Body of a high-purity gas regulator: 50 l/min, 10 bar supply, 35 bar in a fault. 200 a year.

Datum: where pipe and regulator axes cross; heights toward the front.
- Pipes: 6.35 mm ends bored 4.6, butt-welded 30 mm either side. The welding head clamps on 7 mm.
- Base at -19: two M5 threads, 22.2 apart, square to the pipe.
- Diaphragm, 38 x 0.15, rests at +22 and works over a 35 mm opening. The ring on it has four 5.75 mm tabs that must not turn. An M44 x 1 bonnet screws over both.
- Seat unit, 12 across, seals at +10 under an M14 x 1 retainer whose thread ends at +18.
- Poppet: its spring, 7.4 across, stands at -4 on a guide bush 7 across and 5 long. Its foot at -9 may move 0.25 down.
- Inlet gas arrives under the seat; outlet gas leaves from under the diaphragm.

Purity and welding call for 316L. At 200 a year the body is turned from bar, then its ports are milled and drilled. The bar must be over 60 mm thick, as the weld ends reach 30 mm from the axis.

One stepped bore holds the whole trim: diaphragm ledge, retainer thread, seat pocket, a 10 mm well for the spring, and the 7 mm bush bore. The last step, a 4.5 mm pit, has its floor at -9.25, so it stops the poppet after 0.25 mm.

The diaphragm lies inside a lip, 42.6 mm outside, that the bonnet's thread passes over. Four 6 mm notches in the lip hold the ring's tabs.

Inlet and outlet are 4 mm drillings. A 6 mm hole, 12 mm off the axis, leads down from the diaphragm's chamber to the outlet. It leaves 4 mm of wall beside the well: 3.5 MPa x 5 / 4 is under 5 MPa.

The port faces are flats at 23 mm. From them stand 7 mm stubs with the pipes' own diameter and bore, for a butt weld right through.

The model, in FreeCAD:

```python
"""Regulator body small."""

import math

import FreeCAD as App
import Part
from FreeCAD import Vector

TUBE_D = 6.35
SEAL_BORE = 4.6
MOUNT_DEPTH = 8  # of the M5 threads in the base
MOUNT_D, MOUNT_PITCH = 5, 0.8

REG_BASE = -19
REG_THREAD_Z = 13
REG_TOP = 22
REG_LIP_TOP = 24.2
REG_PITCH = 1
REG_FLOOR = 18
REG_SEAT_Z = 10
REG_WELL = 10
REG_WELL_Z = -4
REG_OUTLET = 6
REG_OUTLET_Y = 12
REG_HOLES = ((-11.1, 0), (11.1, 0))

CLAMP_RING_T = 2.5
CLAMP_RING_TABS = 4
CLAMP_RING_NOTCH = 6

FOIL_D = 38
FOIL_T = 0.15
FOIL_THREAD = 44
FOIL_CHAMBER = 35

BODY_D = 50
PORT = 23
BORE = 4
LIFT = 0.25

WELD_STUB = 7  # of the pipes' size, on the ports that they are welded to; the welding head clamps on it
HOLDER_D = 12
HOLDER_GUIDED = 12
RETAINER_THREAD = 14
RETAINER_PITCH = 1
DAMPER_D = 7
DAMPER_L = 5
DAMPER_PIT = 4.5
POPPET_FOOT = -9
PLAY = 0.1
EDGE = 0.5  # broken edges
LEAD_IN = 0.3  # radius on the inner edge of the diaphragm's ledge
RUN_OUT = 1.6  # pitches of relief behind a thread, or of core hole under a tap
DRILL_SLOPE = math.tan(math.radians(20))  # of a 140 degree point

UP = Vector(0, 0, 1)
DOWN = Vector(0, 0, -1)


def polyline(*points):
    """Straight edges through points of the half section, given as (radius, z)."""
    return Part.makePolygon([Vector(x, 0, z) for x, z in points]).Edges


def core(d, pitch):
    """The tap drill."""
    return round(20 * (d - pitch)) / 20


def drilling(start, way, d, depth):
    """The room that a drill leaves, to the depth of its full diameter."""
    hole = Part.makeCylinder(d / 2, depth, start, way)
    point = Part.makeCone(d / 2, 0, DRILL_SLOPE * d / 2, start + way * depth, way)
    return hole.fuse(point)


pit = POPPET_FOOT - LIFT
thread_r = FOIL_THREAD / 2
root_r = thread_r - 0.7 * REG_PITCH  # also outside the lip, which the bonnet's thread passes over
thread_end = REG_THREAD_Z + RUN_OUT * REG_PITCH
chamber_r = FOIL_CHAMBER / 2 - LEAD_IN
retainer_r = RETAINER_THREAD / 2
retainer_core_r = core(RETAINER_THREAD, RETAINER_PITCH) / 2
retainer_end = HOLDER_GUIDED + RUN_OUT * RETAINER_PITCH

outside = polyline(
    (0, pit),
    (0, REG_BASE),
    (BODY_D / 2 - 1, REG_BASE),
    (BODY_D / 2, REG_BASE + 1),
    (BODY_D / 2, REG_THREAD_Z - EDGE),
    (BODY_D / 2 - EDGE, REG_THREAD_Z),
    (root_r, REG_THREAD_Z),
    (root_r, thread_end - 0.35 * REG_PITCH),
    (thread_r, thread_end),
    (thread_r, REG_TOP - 0.7 * REG_PITCH),
    (root_r, REG_TOP),
    (root_r, REG_LIP_TOP),
    ((FOIL_D + PLAY) / 2, REG_LIP_TOP),
    ((FOIL_D + PLAY) / 2, REG_TOP),
    (chamber_r + LEAD_IN, REG_TOP),
)
rounding = Part.Arc(
    Vector(chamber_r + LEAD_IN, 0, REG_TOP),
    Vector(chamber_r + LEAD_IN * (1 - math.sqrt(0.5)), 0, REG_TOP - LEAD_IN * (1 - math.sqrt(0.5))),
    Vector(chamber_r, 0, REG_TOP - LEAD_IN),
).toShape()
inside = polyline(
    (chamber_r, REG_TOP - LEAD_IN),
    (chamber_r, REG_FLOOR),
    (retainer_r + RETAINER_PITCH / 4, REG_FLOOR),
    (retainer_r, REG_FLOOR - RETAINER_PITCH / 4),
    (retainer_r, retainer_end),
    (retainer_core_r, retainer_end),
    (retainer_core_r, HOLDER_GUIDED),
    (HOLDER_D / 2, HOLDER_GUIDED),
    (HOLDER_D / 2, REG_SEAT_Z),
    (REG_WELL / 2, REG_SEAT_Z),
    (REG_WELL / 2, REG_WELL_Z),
    (DAMPER_D / 2, REG_WELL_Z),
    (DAMPER_D / 2, REG_WELL_Z - DAMPER_L),
    (DAMPER_PIT / 2, REG_WELL_Z - DAMPER_L),
    (DAMPER_PIT / 2, pit),
    (0, pit),
)
profile = Part.Face(Part.Wire(outside + [rounding] + inside))
part = profile.revolve(Vector(0, 0, 0), UP, 360)

for i in range(CLAMP_RING_TABS):
    notch = Part.makeBox(
        CLAMP_RING_NOTCH, CLAMP_RING_NOTCH, CLAMP_RING_T,
        Vector((FOIL_D - CLAMP_RING_NOTCH) / 2, -CLAMP_RING_NOTCH / 2, REG_TOP + FOIL_T),
    )
    notch.rotate(Vector(0, 0, 0), UP, i * 360 / CLAMP_RING_TABS)
    part = part.cut(notch)

for y in (-PORT - BODY_D, PORT):  # port faces
    part = part.cut(Part.makeBox(BODY_D, BODY_D, REG_THREAD_Z - REG_BASE, Vector(-BODY_D / 2, y, REG_BASE)))

part = part.cut(drilling(Vector(0, -PORT, 0), Vector(0, 1, 0), BORE, PORT))  # inlet, under the seat
part = part.cut(drilling(Vector(0, PORT, 0), Vector(0, -1, 0), BORE, PORT - REG_OUTLET_Y + 1))
# Outlet, from under the diaphragm
part = part.cut(drilling(Vector(0, REG_OUTLET_Y, REG_FLOOR), DOWN, REG_OUTLET, REG_FLOOR + 1))

for x, y in REG_HOLES:  # two M5, 22.2 apart
    mouth = Vector(x, y, REG_BASE)
    part = part.cut(drilling(mouth, UP, core(MOUNT_D, MOUNT_PITCH), MOUNT_DEPTH + 2 * MOUNT_PITCH))
    part = part.cut(Part.makeCylinder(MOUNT_D / 2, MOUNT_DEPTH, mouth, UP))

# stubs with the pipes' own wall, for a butt weld right through
for side in (-1, 1):
    outward = Vector(0, side, 0)
    part = part.fuse(Part.makeCylinder(TUBE_D / 2, WELD_STUB, outward * PORT, outward))
    part = part.cut(drilling(outward * (PORT + WELD_STUB), outward * -1, SEAL_BORE, WELD_STUB + 1))

result = part.removeSplitter()
Part.show(result)
```
